The main casting of a hand-cranked meat grinder carries the working parts and grips a table edge. Datum: barrel axis (y, handle positive) crosses hopper axis (x, up).

- Hopper passes 25 mm cubes.
- Bushing: 17 mm seat, y = 20 to 36; 24 mm flange against y = 20.
- Auger flight: 32 mm across at y = 15, 35 mm at y = -61.
- Knife: sweeps 46 mm, y = -72 to -68.
- Plate: 53.5 x 5 mm, inner face y = -72, floats axially but can't turn; notch 5 mm wide, floor at radius 24.
- Ring nut: M60 x 2, rear edge y = -64.5.
- Clamp screw: M6 along x at y = -8, pushing up with 1,500 N.
- Table: top at x = -80.5, 10 to 30 mm thick, 45 mm overhang; 2 mm pads between.
- Crank sweeps beyond y = 47.
- Hand: 80 N at radius 142.5, y = 104.
- Wet, food contact; 100,000 a year.

One pressure die casting in aluminium joins hopper, barrel and clamp. It parts in the plane of symmetry, with slides for the rooms; thread, bushing seat and screw boss are machined. The barrel's wall is 2.7 mm; cubes must squeeze through the throat.

Six ribs in the bore clear the flight by 0.8 mm and keep meat from turning. The plate's recess is 54 mm wide, with its floor at y = -71, so the plate meets the knife first; a 4.7 mm key fills the notch.

The clamp's frame is an I-section 16 mm wide, which keeps walls even. Its back carries 65 MPa at 1,500 N; the lower bend, at an estimated 130 MPa, needs a proof test. Two feet under an arch reach 33 mm to each side against the crank's tipping. The boss gives the screw 18.5 mm of thread.

The alloy is the low-copper AlSi10Mg(Fe); the common A380 holds too much copper for EN 601.

The model, in CadQuery:

```python
"""Body."""

from math import radians, tan

import cadquery as cq

DRAFT = 2  # degrees, on the castings
LEAN = tan(radians(DRAFT))
BOSS_D, BOSS_Y, REAR_R, REAR_Y, FRONT_R, FRONT_Y, FLANGE_Y = 22, 36.5, 21, 23.5, 22.5, -60, -63.5
THREAD_D = 60
LEAD_IN = 1.3
MOUTH_Y = -76
WALL, BACK_Y, BORE_RIBS, BORE_RIB_H = 2.7, 20, 6, 1.5
RECESS_D, RECESS_Y, CHAMBER_D, CHAMBER_Y, KEY_W, KEY_R = 54, -71, 48, -66, 4.7, 24.4
HOPPER_R, HOPPER_X, HOPPER_WALL, HOPPER_BLEND = 35, 56, 2.4, 2.5
HOPPER_FLARE = [(9, 13.5), (30, 22), (HOPPER_X - 1, HOPPER_R)]  # height and radius; the throat has no guard, so fingers must stay out
FRAME_W, WEB_T, RIB_H = 16, 4, 6  # the ribs prop the flanges in the bends
FLANGE_T, THROAT_T, RIB_T, FRAME_BLEND = 3, 4, 2.6, 2.5  # the flange round the throat takes the clamp's pull
HEEL_X, ANVIL_X, CROWN_X, SLOPE_X, PANEL_X, ROOT_X = -140, -124, -58, (-55, -35), -24, -12
SPINE_Y, THROAT_Y, NECK_Y, NECK_FRONT_Y = 33.5, 14, 13, -15
HEEL_R, THROAT_R, SLOPE_R, NECK_R = 27, 9.5, 18, 15
FRAME_RIBS = [((-134.5, 22.5), (-122, 11.5)), ((-122.5, 31), (-121.5, 13.5)), ((-122.5, 31), (-111, 15.5)),
              ((-109.5, 32), (-112, 15.5)), ((-73.5, 32), (-73.5, 15.5)), ((-73, 32), (-62, 15)),
              ((-61.5, 32), (-61.5, 14.5)), ((-51, 28), (-60, 13)), ((-43, 20.5), (-56.5, 5))]
EJECTOR_D, EJECTOR_H, EJECTOR_MARK_D, EJECTORS = 7, 3.2, 4, [(-131, 7), (-89.5, 23.5), (-30.5, 0.5)]
CLAMP_Y, CLAMP_BOSS_D, CLAMP_BOSS_X = -8, 17, -142.5
ARCH_X, ARCH_R, ARCH_T, ARCH_W, FIN_T, FIN_Z = -74.5, 17, 3.5, 17, 4.5, 10
FIN_KNEE = (-36, 14, 40)  # place, height and rounding of the corner from which the fin rises to the foot
PAD_WALL = 1.6
PAD_SOLE = 2
FOOT_T = 4
FOOT_W = 19.5
FOOT_Z = HOPPER_R - PAD_WALL
BUSH_D = 17
BUSH_LEAD = 0.6
SCREW_D = 6
SOLE_X = ARCH_X - FOOT_T - PAD_SOLE


def outline(*corners):
    """A polygon through corners (u, v), or (u, v, radius) where they are rounded."""
    sketch = cq.Sketch().polygon([corner[:2] for corner in (*corners, corners[0])])
    for u, v, radius in (corner for corner in corners if len(corner) == 3):
        sketch = sketch.vertices(cq.selectors.NearestToPointSelector((u, v, 0))).fillet(radius).reset()
    return sketch


def turned(*corners, axis="Z"):
    """A solid of revolution from its half section: corners (r, z) about Z, or (x, y) about X or Y."""
    return (
        cq.Workplane("XZ" if axis == "Z" else "XY")
        .placeSketch(outline(*corners))
        .revolve(360, (0, 0, 0), (1, 0, 0) if axis == "X" else (0, 1, 0))
    )


def inset(corners, depth):
    """The corners of a counterclockwise outline whose sides are all moved in by depth."""
    moved = []
    for before, (u, v, *radius), after in zip(corners[-1:] + corners[:-1], corners, corners[1:] + corners[:1]):
        arrival = cq.Vector(u - before[0], v - before[1]).normalized()
        departure = cq.Vector(after[0] - u, after[1] - v).normalized()
        turn = arrival.cross(departure).z
        shift = (departure - arrival) * (depth / turn)
        moved.append((u + shift.x, v + shift.y, *[r - depth if turn > 0 else r + depth for r in radius]))
    return moved


def drafted(corners, height, angle=DRAFT):
    """A counterclockwise outline on XY, raised with walls that lean in by the angle."""
    top = outline(*inset(corners, height * tan(radians(angle))))
    return (
        cq.Workplane("XY")
        .placeSketch(outline(*corners), top.moved(cq.Location((0, 0, height))))
        .loft(ruled=True)
    )


def rib(start, end, thickness, height):
    """A drafted rib on the frame's web, filleted at its root."""
    run, root, web = cq.Vector(*end) - cq.Vector(*start), thickness / 2, WEB_T / 2 - 0.05
    side = [(root + 1.2, 0), (root + 1.2, web), (root, web, 0.8), (root - height * LEAN, height, 0.5)]
    return (
        cq.Workplane(cq.Plane(cq.Vector(*start), cq.Vector(-run.y, run.x, 0), run))
        .placeSketch(outline(*side, *[(-u, *rest) for u, *rest in side[::-1]]))
        .extrude(run.Length)
    )


def bore_r(y):
    """Radius of the barrel's tapered bore, between its ribs."""
    return REAR_R - WALL + (FRONT_R - REAR_R) * (REAR_Y - y) / (REAR_Y - FRONT_Y)


def barrel_room():  # the bushing's lead-in, ribbed bore, knife chamber, and plate recess with its key
    sections = []
    for y, crest in ((BACK_Y + 1, 1.5), (CHAMBER_Y, 0.75)):
        r = bore_r(y) - BORE_RIB_H
        section = outline((r, -crest), (r + 6, -crest - 4), (r + 6, crest + 4), (r, crest))
        sections.append(section.moved(cq.Location((0, 0, -y))))
    bore_rib = cq.Workplane("XZ").placeSketch(*sections).loft(ruled=True)
    room = turned((0, BACK_Y + 4 * BUSH_LEAD), (BUSH_D / 2 - BUSH_LEAD, BACK_Y + 4 * BUSH_LEAD), (BUSH_D / 2 + BUSH_LEAD, BACK_Y),
                  (bore_r(BACK_Y), BACK_Y, 1), (bore_r(FLANGE_Y), FLANGE_Y), (CHAMBER_D / 2, CHAMBER_Y - 1, 2), (CHAMBER_D / 2 + 0.3, RECESS_Y),
                  (RECESS_D / 2, RECESS_Y, 0.6), (RECESS_D / 2 + 0.2, MOUTH_Y - 1), (0, MOUTH_Y - 1), axis="Y")
    for k in range(BORE_RIBS):
        room = room.cut(bore_rib.rotate((0, 0, 0), (0, 1, 0), 360 * k / BORE_RIBS))
    key = (
        cq.Workplane("XZ", origin=(KEY_R + KEY_W / 2, RECESS_Y, 0))
        .placeSketch(cq.Sketch().rect(KEY_W, KEY_W).vertices().fillet(0.5))
        .extrude(RECESS_Y - MOUTH_Y + 1, taper=DRAFT)
    )
    return room.cut(key)


def hopper(wall=0):
    """The hopper's flared outside or, given a wall, its room; both edges of the rim are broken."""
    start, middle, end = [(x, r - wall) for x, r in HOPPER_FLARE]
    return (
        cq.Workplane("XY")
        .moveTo(*start)
        .threePointArc(middle, end)
        .lineTo(HOPPER_X, HOPPER_R - (wall - 1 if wall else 0.6))
        .lineTo(HOPPER_X, 0)
        .lineTo(start[0], 0)
        .close()
        .revolve(360, (0, 0, 0), (1, 0, 0))
    )


def arch_room(length=FOOT_W + 1):  # the hollow between the feet, which widens toward the outlet
    slot_l, slot_w, widening = 2 * FOOT_T + 2 * ARCH_R, 2 * ARCH_R, 2 * length * tan(radians(1.2))
    return (
        cq.Workplane("XZ", origin=(ARCH_X - FOOT_T, CLAMP_Y + FOOT_W / 2 + 0.5, 0))
        .slot2D(slot_l, slot_w)
        .workplane(offset=length)
        .slot2D(slot_l + widening, slot_w + widening)
        .loft(ruled=True)
    )


def frame_panel():
    """What is hollowed out of one side of the C-frame, round its ribs and ejector bosses."""
    t, web, low, front, r = FLANGE_T, WEB_T / 2, CLAMP_Y + CLAMP_BOSS_D / 2 + 0.5, NECK_FRONT_Y - 5, EJECTOR_D / 2
    anvil, throat, crown = ANVIL_X - THROAT_T, THROAT_Y + THROAT_T, CROWN_X + THROAT_T
    panel = [(HEEL_X + t, low, 1), (anvil, low, 1), (anvil, throat, THROAT_R + THROAT_T), (crown, throat, THROAT_R + THROAT_T),
             (crown, front), (PANEL_X, front), (PANEL_X, NECK_Y - t, 1), (SLOPE_X[1] - 1, NECK_Y - t, NECK_R + t),
             (SLOPE_X[0] - 1, SPINE_Y - t, SLOPE_R - t), (HEEL_X + t, SPINE_Y - t, HEEL_R - t)]
    pocket = drafted(panel, FRAME_W / 2, -3).translate((0, 0, web)).faces("<Z").edges().fillet(0.8)
    for start, end in FRAME_RIBS:
        pocket = pocket.cut(rib(start, end, RIB_T, RIB_H))
    ejector = turned((0, 0), (r + 1.2, 0), (r + 1.2, web - 0.05), (r + 0.1, web - 0.05, 0.8), (r, EJECTOR_H, 0.4),
                     (EJECTOR_MARK_D / 2 + 0.3, EJECTOR_H), (EJECTOR_MARK_D / 2, EJECTOR_H - 0.5), (0, EJECTOR_H - 0.5))
    for x, y in EJECTORS:
        pocket = pocket.cut(ejector.translate((x, y, 0)))
    return pocket


def jaw_side():
    """Half of the arch with its foot, and the fin that ties them to the barrel."""
    fin = (
        cq.Workplane("XZ")
        .placeSketch(outline((ARCH_X - 1, 0), (ROOT_X, 0), (ROOT_X, FIN_Z + 7.5), (-REAR_R, FIN_Z, 10), FIN_KNEE, (ARCH_X - 1, FOOT_Z - 1)))
        .extrude(FIN_T, both=True)
        .intersect(rib((SOLE_X, 0), (0, 0), FIN_T, FOOT_Z))
    )
    inner, outer, w = ARCH_R - 1, ARCH_R + ARCH_T, ARCH_W / 2
    arch = (
        cq.Workplane("XY", origin=(ARCH_X, 0, 0))
        .placeSketch(outline((inner, -w), (outer, 0.6 - w, 1), (outer, w - 0.6, 1), (inner, w)))
        .revolve(95, (0, 0, 0), (0, -1, 0))
    )
    foot = (
        cq.Workplane("XY", origin=(ARCH_X - FOOT_T / 2, 0, inner))
        .rect(FOOT_T, FOOT_W)
        .extrude(FOOT_Z - inner, taper=1)
    )
    return arch.union(foot).union(fin).translate((0, CLAMP_Y, 0))


def body_outside():
    """Barrel, hopper, C-frame, jaw and screw boss, before their rooms and holes."""
    frame = (
        drafted([(HEEL_X, CLAMP_Y), (ANVIL_X - 0.3, CLAMP_Y), (ANVIL_X - 0.3, THROAT_Y, THROAT_R), (CROWN_X, THROAT_Y, THROAT_R),
                 (CROWN_X, NECK_FRONT_Y), (ROOT_X, NECK_FRONT_Y), (ROOT_X, NECK_Y), (SLOPE_X[1], NECK_Y, NECK_R),
                 (SLOPE_X[0], SPINE_Y, SLOPE_R), (HEEL_X, SPINE_Y, HEEL_R)], FRAME_W / 2)
        .faces(">Z").edges().fillet(0.8)
    )
    frame = frame.union(frame.mirror("XY"))
    barrel = turned((0, BOSS_Y + 0.5), (BOSS_D / 2, BOSS_Y, 0.8), (BOSS_D / 2, REAR_Y + 0.5, 1), (REAR_R, REAR_Y, 2), (FRONT_R, FRONT_Y, 2),
                    (THREAD_D / 2, FLANGE_Y), (THREAD_D / 2, MOUTH_Y + LEAD_IN), (THREAD_D / 2 - LEAD_IN, MOUTH_Y), (0, MOUTH_Y), axis="Y")
    # the seams where the hopper and then the frame's neck meet the barrel
    hopper_seam = cq.selectors.BoxSelector((10, -20, -20), (24, 20, 20), boundingbox=True)
    neck_seam = cq.selectors.BoxSelector((-24, NECK_FRONT_Y - 2, -10), (-17, NECK_Y + 2, 10), boundingbox=True)
    body = barrel.union(hopper()).edges(hopper_seam).fillet(HOPPER_BLEND)
    body = body.union(frame).edges(neck_seam).fillet(FRAME_BLEND)
    panel, jaw = frame_panel(), jaw_side()
    body = body.cut(panel).cut(panel.mirror("XY")).union(jaw).union(jaw.mirror("XY"))
    clamp_boss = turned((CLAMP_BOSS_X, 0), (ANVIL_X + 0.3, 0), (ANVIL_X, CLAMP_BOSS_D / 2), (CLAMP_BOSS_X, CLAMP_BOSS_D / 2, 0.8), axis="X")
    return body.union(clamp_boss.translate((0, CLAMP_Y, 0)))


bush_hole = cq.Workplane("XZ", origin=(0, BOSS_Y + 1, 0)).circle(BUSH_D / 2).extrude(BOSS_Y)
screw_hole = cq.Workplane("YZ", origin=(CLAMP_BOSS_X, CLAMP_Y, 0)).circle(SCREW_D / 2).extrude(ANVIL_X - CLAMP_BOSS_X + 1)

body = (
    body_outside()
    .cut(barrel_room())
    .cut(hopper(HOPPER_WALL))
    .cut(arch_room())
    .cut(bush_hole)
    .cut(screw_hole)
)

result = body
```
